- A standing figure for a toy chariot. He holds up a small solar panel and guides two wires with his other hand.
- Datum: the floor's top, at the centre of a hole 3.0 mm across with crush ribs, 3.8 mm deep, in the chariot's centre plane. x is backward.
- Panel stem: turns on a cross axis at x 10.1, height 63 mm. Its split peg is 3.0 mm across and 6 mm long, and enters from the right. Over its last 1.7 mm each of two prongs has a tooth reaching 1.78 mm from the axis.
- The stem must click in steps of 30°, one of them leaning 45° forward, and stay in. Its two teeth lie in line with the stem. The panel's weight asks 1.8 N mm.
- Wires: a plug of 4.5 x 3.4 mm has to pass through the front hand, at x -21.4, height 45 mm.
- The floor reaches from x -24 to 22.
- 100,000 a year, handled by children.

He is a flat figure, because a flat figure needs only a plain two-part mould. The body is 4.4 mm thick at its edge. Both faces are sunk to leave a 1.6 mm web inside a 1.1 mm rim, which saves ABS and avoids sink marks.

The raised hand is a boss 6.8 mm across and 6 mm long, with a 3.15 mm bore. At the left end twelve flutes run 1.9 mm deep. The prongs' teeth spring in by 0.2 mm between flutes, which makes the click, and they catch behind the flutes' floor, which keeps the peg in. At rest they lie free in the flutes and can't creep.

The front hand is a ring with a 5.8 mm hole. The plug measures 5.64 mm over its corners, so it just passes.

A 3.0 mm peg under the rear foot holds him in the floor, and the front foot rests on it. Only the peg's grip stops him from turning.

CAD program (build123d, mm):

```python
"""Driver. x is backward, y up and z to his left; the origin is the hole's centre, within 0.1 mm of the floor's top."""

import math
from build123d import *

WALL = 1.2
DRAFT = 1.5
RIB = 1.0
PLAY = 0.2  # taken off the radius at the tip of the foot's peg
LEAD_IN = 0.3
GEAR_PLAY = 0.15
FLOOR_HOLE_D = 3.0
DRIVER_HALF, DRIVER_WEB, DRIVER_RIM, DRIVER_PEG_L = 2.2, 0.8, 1.1, 3.6
DRIVER = [(-21.3, 0.5), (-20.2, 0.1), (-17.5, 0.1), (-14.8, 0.1), (-13.5, 0.8), (-10.7, 7.2), (-7.6, 12.8), (-5.9, 14.8), (-4.7, 12.6), (-2.7, 8.9), (-2, 4.3), (-2.2, 0.9), (-1.2, 0.1), (2, 0.1),
          (5.2, 0.1), (6.3, 0.8), (4.8, 5), (2.2, 10.7), (1.6, 15.7), (3.5, 19.6), (7.4, 22.9), (9.4, 27.3), (9, 32.9), (7, 38.3), (6.4, 42), (9.1, 45), (12.7, 49.3), (14.5, 55.1),
          (14.2, 61), (12.3, 64), (10, 62.4), (10.1, 58.6), (9.9, 54.3), (8, 50.4), (4.6, 48.8), (-2, 48.5), (-8, 45.4), (-12.8, 44.6), (-17.2, 45.2), (-19, 43.6), (-18, 40.6),
          (-13.6, 39), (-8.4, 39), (-3.8, 39.2), (-1.6, 35.6), (-1.3, 29.5), (-3, 25.4), (-7.5, 21), (-12.8, 15.2), (-17.7, 8), (-20.6, 2.4)]
DRIVER_HEAD, DRIVER_HEAD_D = (-3.6, 53.5), 20.4
HAND, HAND_D, HAND_HALF = (10.1, 63.1), 6.8, 3.0
THIGH_CREASE = [(-6.2, 15.2, 0.5), (-3.6, 18.2, 0.5), (0, 20.2, 0.5), (4.6, 21.2, 0.5)]
REIN_HAND, REIN_HAND_D, REIN_HAND_HALF = (-21.4, 45.4), 7.8, 1.3  # the plug is threaded through this ring
STEM_TILT = 45
STEM_PEG_D = 3.0
HAND_BORE = STEM_PEG_D + GEAR_PLAY
FLUTES = 12
FLUTE_R = 1.85
FLUTE_L = 1.9


def spans(points, like=None):
    """The four Bezier poles of each span of a smooth closed curve through points; like gives the outline whose spacing it takes."""
    like, count = like or points, len(points)
    places = [Vector(*p[:2]) for p in points]
    steps = [math.dist(a[:2], b[:2]) ** 0.75 for a, b in zip(like, like[1:] + like[:1])]
    runs = [(b - a) / step for a, b, step in zip(places, places[1:] + places[:1], steps)]
    slopes = runs[:]
    for k in list(range(count)) * 12:
        slopes[k] = ((runs[k - 1] * 3 - slopes[k - 1]) * steps[k] + (runs[k] * 3 - slopes[(k + 1) % count]) * steps[k - 1]) / (2 * (steps[k] + steps[k - 1]))
    return [(a, a + p * step / 3, b - q * step / 3, b) for a, b, p, q, step in zip(places, places[1:] + places[:1], slopes, slopes[1:] + slopes[:1], steps)]


def outline(points):
    return Face(Wire([Edge.make_bezier(*poles) for poles in spans(points)]))


def inward(points, tangents):
    """The directions into an outline, square to these tangents."""
    hand = math.copysign(1, sum(a[0] * b[1] - a[1] * b[0] for a, b in zip(points, points[1:] + points[:1])))
    return [Vector(-t.Y, t.X).normalized() * hand for t in tangents]


def shrunk(points, rim):
    """The outline of a recess that leaves a rim of even width."""
    samples = [(edge % (k / count), edge @ (k / count)) for edge in (Edge.make_bezier(*poles) for poles in spans(points)) for count in [round(edge.length / 0.3)] for k in range(count)]
    fine = [(p.X, p.Y) for _, p in samples]
    kept = []
    for (x, y), normal in zip(fine, inward(points, [t for t, _ in samples])):
        place = (x + normal.X * rim, y + normal.Y * rim)
        if min(math.dist(place, p) for p in fine) > 0.995 * rim:
            gap = math.dist(place, kept[-1][0]) if kept else rim * 10
            if gap > 3 or gap > 0.8 and normal.get_angle(kept[-1][1]) * gap > 35:
                kept.append((place, normal))
    return [place for k, (place, _) in enumerate(kept) if k == 0 or math.dist(place, kept[0][0]) > 0.8]


def ribbon(stations):
    """The outline of a round-ended band through stations (x, y, half width)."""
    centres = [Vector(x, y) for x, y, _ in stations]
    ways = [(centres[min(k + 1, len(centres) - 1)] - centres[max(k - 1, 0)]).normalized() for k in range(len(centres))]
    left, right = ([c + Vector(-w.Y, w.X) * s[2] * hand for c, w, s in zip(centres, ways, stations)] for hand in (1, -1))
    return [(p.X, p.Y) for p in (*right, centres[-1] + ways[-1] * stations[-1][2], *left[::-1], centres[0] - ways[0] * stations[0][2])]


def pillow(points, base, top, edge, rise, wall=0.0, taper=0.0, about=0.0):
    """A solid on an outline, from base to top, with drafted sides that end in a rounded edge, edge wide and rise high.
    With wall it is the room inside such a solid. taper lowers the top toward -x, from x = about."""
    way, normals = math.copysign(1, top - base), inward(points, [poles[1] - poles[0] for poles in spans(points)])
    height, rise = abs(top - base) - wall, max(rise - wall, 0.5)
    widths = [max((p[2] if len(p) > 2 else edge) - wall, 0.3) for p in points]

    def ring(up, share):
        moved = [Vector(*p[:2]) + n * (wall + up * math.tan(math.radians(DRAFT)) + share * w) for p, n, w in zip(points, normals, widths)]
        return [[(p.X, p.Y, base + way * up * (1 + taper * (p.X - about))) for p in poles] for poles in spans([(p.X, p.Y) for p in moved], points)]

    flank = [ring(-1 if wall else 0, 0), ring(height - rise, 0)]
    crown = [flank[1], ring(height - rise * 0.48, 0), ring(height - rise * 0.08, 0.42), ring(height, 1)]
    sides = [Face.make_bezier_surface(list(patch)) for rings in (flank, crown) for patch in zip(*rings)]
    ends = [Face(Wire([Edge.make_bezier(*poles) for poles in end])) for end in (flank[0], crown[-1])]
    return Solid(Shell(sides + ends)).fix()


def rod(at, d, start, end, mode=Mode.ADD, draft=0.0, lead=0.0):
    """A round feature along z from start to end, d across at its end. lead chamfers a peg's end; a negative one flares a hole's mouth at start."""
    way = math.copysign(1, end - start)
    r, root = d / 2, d / 2 + abs(end - start) * math.tan(math.radians(draft))
    if lead < 0:
        steps = [(root - lead * 0.6, start), (root, start - way * lead), (r, end)]
    elif lead:
        steps = [(root, start), (r, end - way * lead), (r - lead * 0.6, end)]
    else:
        steps = [(root, start), (r, end)]
    profile = Face(Wire.make_polygon([(at[0] + x, at[1], z) for x, z in [(0, start), *steps, (0, end)]]))
    add(Solid.revolve(profile, 360, Axis((at[0], at[1], 0), (0, 0, 1))), mode=mode)


def prism(face, start, end, mode=Mode.ADD, draft=0.0):
    """A flat shape extruded along z from start to end; draft narrows it on the way."""
    extrude(Pos(0, 0, start) * face, abs(end - start), dir=(0, 0, math.copysign(1, end - start)), taper=draft, mode=mode)


with BuildPart() as half:
    add(pillow(DRIVER, 0, DRIVER_HALF, 0.4, 0.6))
    with BuildSketch(mode=Mode.PRIVATE) as recess:
        add(outline(shrunk(DRIVER, DRIVER_RIM)))
        with Locations(REIN_HAND):
            Circle(REIN_HAND_D / 2 + 1.2, mode=Mode.SUBTRACT)
    prism(recess.sketch, DRIVER_HALF + 1, DRIVER_WEB, Mode.SUBTRACT)
    rod(DRIVER_HEAD, DRIVER_HEAD_D, 0, DRIVER_HALF + 0.1, draft=DRAFT, lead=0.4)
    rod(DRIVER_HEAD, DRIVER_HEAD_D - 2 * WALL - 0.8, DRIVER_HALF + 0.1, DRIVER_WEB, Mode.SUBTRACT, draft=15)
    add(pillow(ribbon(THIGH_CREASE), 0, DRIVER_HALF - 0.3, 0.3, 0.6))
    rod(HAND, HAND_D, 0, HAND_HALF, draft=DRAFT, lead=0.4)
    rod(REIN_HAND, REIN_HAND_D, 0, REIN_HAND_HALF, draft=DRAFT, lead=LEAD_IN)
    rod(REIN_HAND, REIN_HAND_D - 2 * RIB, DRIVER_HALF + 1, 0, Mode.SUBTRACT, draft=DRAFT)
with BuildPart() as driver:
    add(half.part)
    mirror(about=Plane.XY)
    rod(HAND, HAND_BORE, -HAND_HALF, HAND_HALF, Mode.SUBTRACT, lead=-2 * LEAD_IN)
    with BuildSketch(Plane.XY.offset(HAND_HALF)):
        with Locations(HAND):
            with PolarLocations(0, FLUTES, STEM_TILT):
                Polygon((FLUTE_R, 0), (FLUTE_R - 0.35, 0.35), (FLUTE_R - 0.35, -0.35), align=None)
    extrude(amount=-FLUTE_L, mode=Mode.SUBTRACT)
    peg = Plane((0, 0.7, 0), z_dir=(0, -1, 0))
    add(Solid.make_cylinder(FLOOR_HOLE_D / 2, DRIVER_PEG_L + 0.7 - LEAD_IN, peg))
    add(Solid.make_cone(FLOOR_HOLE_D / 2, FLOOR_HOLE_D / 2 - PLAY, LEAD_IN, peg.offset(DRIVER_PEG_L + 0.7 - LEAD_IN)))

result = driver.part
```
